- Job: keeps patch cords in eight groups, 44.45 mm apart, above a tray in a rack, and holds the top of a snap-on cover.
- Cords are 5 to 7 mm thick. Each is pushed in or pulled out singly by hand and must not fall out by itself.
- Datum: centre of the steel seat, at the face of the back plate.
- Seat: 386 mm long, 26 mm deep, 2 mm thick. It has 3.4 mm locating holes at ±22.2 mm and slots for 2.9 x 9.5 mm screws from below at ±60 and ±156 mm, all 18 mm forward.
- Cover clips: two, 22 mm wide, centred at ±155.6 mm. They snap from the front onto 6 mm round bars whose axis is 148.5 mm forward and 7.1 mm up. Opening pulls up to 40 N on the pair.
- Room: 12.1 mm above the seat; the cover's back is 158 mm forward.
- Indoors, among live equipment. 4,000 a year.

A gap that holds a 5 mm cord and passes a 7 mm one has to open, so the dividers are springy fingers. Nine of them are moulded on one root beam in flame-retardant PC-ABS; separate fingers would each need fixing.

Each finger ends in a T-bar, 6 mm thick and 40 mm long. That leaves 4.45 mm between bars, and a 7 mm cord pushes each tip 1.3 mm aside. Each clip straddles a gap and grips the ends of two bars, so an opening pull of 40 N is shared by four fingers.

The fingers are channels, 17 x 9.5 mm with 2 mm walls, open on top and rounded below where cords turn. The end ones have 1.4 mm ribs over their rear part.

The mould parts through the bars' axis, so they need no slides. One half hollows the fingers from above, the other the root from below, round 6 mm screw bosses. The screws reach 7.5 mm into pilots 9 mm deep.

The part in CadQuery (millimetres):

```python
"""Finger comb. z = 0 is the mould's parting, through the axis of the T-bars."""

import cadquery as cq
from math import radians, tan

U = 44.45
SHEET = 2
STRAP_Y = -18
PIVOT_D = 6
PIVOT_Y = -148.5
FINGERS, FINGER_PITCH = 9, U
FINGER_X = [(i - FINGERS // 2) * FINGER_PITCH for i in range(FINGERS)]
FINGER_W, FINGER_H, FINGER_RISE = 17, 9.5, 3.4  # the rims stand FINGER_RISE over the bars' axis
WALL, DRAFT = 2, 1
ROOT_L, ROOT_H, ROOT_R = 400, 10.5, 0.8
ROOT_REAR, ROOT_FRONT = -3.5, -26
ROOT_Y = (ROOT_REAR + ROOT_FRONT) / 2
ROOT_DROP = ROOT_H - FINGER_RISE
BAR_L, BAR_END_R = 40, 1.5
TIP_PAST = 0.5  # a trough ends this far before or behind its T-bar
OPEN_TIPS = FINGER_X[::3]  # here the trough runs out through the T-bar
RIB, RIB_L = 1.4, 60  # ribs in the two end fingers
PEG_D, PEGS = 3, [(side * FINGER_PITCH / 2, STRAP_Y) for side in (-1, 1)]  # they locate the comb in the seat's holes
PILOT_D, PILOT_L, BOSS_D = 2.4, 9, 6
COMB_SCREWS = [(x, STRAP_Y) for x in (-156, -60, 60, 156)]


def round_bottomed(half, depth, lean, side_view):
    """A bar along y with an elliptical bottom and sides that lean out by lean degrees, trimmed to side_view."""
    rim = half + FINGER_RISE * tan(radians(lean))
    side = cq.Workplane("YZ").polyline(side_view).close().extrude(FINGER_W, both=True)
    return (
        cq.Workplane("XZ")
        .moveTo(-half, 0)
        .ellipseArc(half, depth, 180, 360)
        .lineTo(rim, FINGER_RISE)
        .lineTo(-rim, FINGER_RISE)
        .close()
        .extrude(PIVOT_D * 2 - PIVOT_Y)
        .intersect(side)
    )


def finger(x):
    """The outside of the finger at x, from the root's rear wall to its tip."""
    rear, reach = ROOT_REAR - WALL / 2, FINGER_H
    if x in OPEN_TIPS:
        tip = PIVOT_Y - PIVOT_D / 2 - TIP_PAST
        nose = [(tip + TIP_PAST, reach), (tip, 0), (tip + TIP_PAST, -reach)]
    else:
        nose = [(PIVOT_Y + reach / 2, reach), (PIVOT_Y, 0), (PIVOT_Y + reach, -reach)]
    side_view = [*nose, (rear, -reach), (rear, reach)]
    return round_bottomed(FINGER_W / 2, FINGER_H - FINGER_RISE, -DRAFT, side_view).translate((x, 0, 0))


def trough(x):
    """The hollow in the top of the finger at x, less the ribs of an end finger."""
    rear, reach = ROOT_REAR + WALL, FINGER_H
    rear = ROOT_REAR - WALL if rear > ROOT_REAR + WALL else rear
    tip, run = (PIVOT_Y - PIVOT_D, 1) if x in OPEN_TIPS else (PIVOT_Y + PIVOT_D / 2 + TIP_PAST, reach)
    side_view = [(tip - run, reach), (tip + run, -reach), (rear - 1, -reach), (rear + 1, reach)]
    hollow = round_bottomed(FINGER_W / 2 - WALL, FINGER_H - FINGER_RISE - WALL, DRAFT, side_view)
    if x in (FINGER_X[0], FINGER_X[-1]):
        ribs = (
            cq.Workplane("XY", origin=(0, 0, FINGER_RISE))
            .moveTo(0, ROOT_REAR - RIB_L / 2)
            .rect(RIB, RIB_L)
            .extrude(-FINGER_H, taper=-DRAFT)
            .moveTo(0, ROOT_REAR - RIB_L)
            .rect(FINGER_W, RIB)
            .extrude(-FINGER_H, taper=-DRAFT)
        )
        hollow = hollow.cut(ribs)
    return hollow.translate((x, 0, 0))


def root_hollow():
    """What is cored out of the root beam from below, round the ribbed screw bosses and pegs."""
    base = cq.Workplane("XY", origin=(0, 0, -ROOT_DROP))
    depth = ROOT_H - WALL
    hollow = (
        cq.Workplane("XY", origin=(0, ROOT_Y, -ROOT_DROP))
        .rect(ROOT_L - 2 * WALL, ROOT_REAR - ROOT_FRONT - 2 * WALL)
        .extrude(depth, taper=DRAFT / 2)
    )
    for spots, diameter in ((COMB_SCREWS, BOSS_D), (PEGS, PEG_D)):
        for x, y in spots:
            spot = cq.Workplane("XY", origin=(x, y, -ROOT_DROP))
            hollow = hollow.cut(spot.circle(diameter / 2).extrude(depth, taper=-DRAFT / 2))
            spot = cq.Workplane("XY", origin=(x, y, -ROOT_DROP))
            hollow = hollow.cut(spot.rect(RIB, U).extrude(depth, taper=-DRAFT / 2))
    pilots = base.pushPoints(COMB_SCREWS).circle(PILOT_D / 2).extrude(PILOT_L, taper=DRAFT / 2)
    return hollow.union(pilots)


def t_bar():
    return (
        cq.Workplane("YZ", origin=(-BAR_L / 2, 0, 0))
        .circle(PIVOT_D / 2)
        .extrude(BAR_L)
        .edges("%CIRCLE")
        .fillet(BAR_END_R)
    )


comb = (
    cq.Workplane("XY", origin=(0, ROOT_Y, 0))
    .rect(ROOT_L, ROOT_REAR - ROOT_FRONT)
    .extrude(FINGER_RISE, taper=DRAFT)
    .union(
        cq.Workplane("XY", origin=(0, ROOT_Y, 0))
        .rect(ROOT_L, ROOT_REAR - ROOT_FRONT)
        .extrude(-ROOT_DROP, taper=DRAFT)
    )
    .cut(root_hollow())
)
for x in FINGER_X:
    comb = comb.union(finger(x))

# the shoulders, where the fingers leave the root's front wall
comb = (
    comb.edges()
    .filter(
        lambda e: abs(e.Center().y - ROOT_FRONT) < ROOT_R
        and abs(e.Center().x) < ROOT_L / 2 - 1
        and e.BoundingBox().zlen > 1
    )
    .fillet(ROOT_R)
)

for x in FINGER_X:
    if x not in OPEN_TIPS:
        comb = comb.cut(trough(x))
for x in FINGER_X:
    comb = comb.union(t_bar().translate((x, PIVOT_Y, 0)))
for x in OPEN_TIPS:
    comb = comb.cut(trough(x))

pegs = (
    cq.Workplane("XY", origin=(0, 0, -ROOT_DROP))
    .pushPoints(PEGS)
    .circle(PEG_D / 2)
    .extrude(-SHEET, taper=DRAFT)
)
result = comb.union(pegs)
```
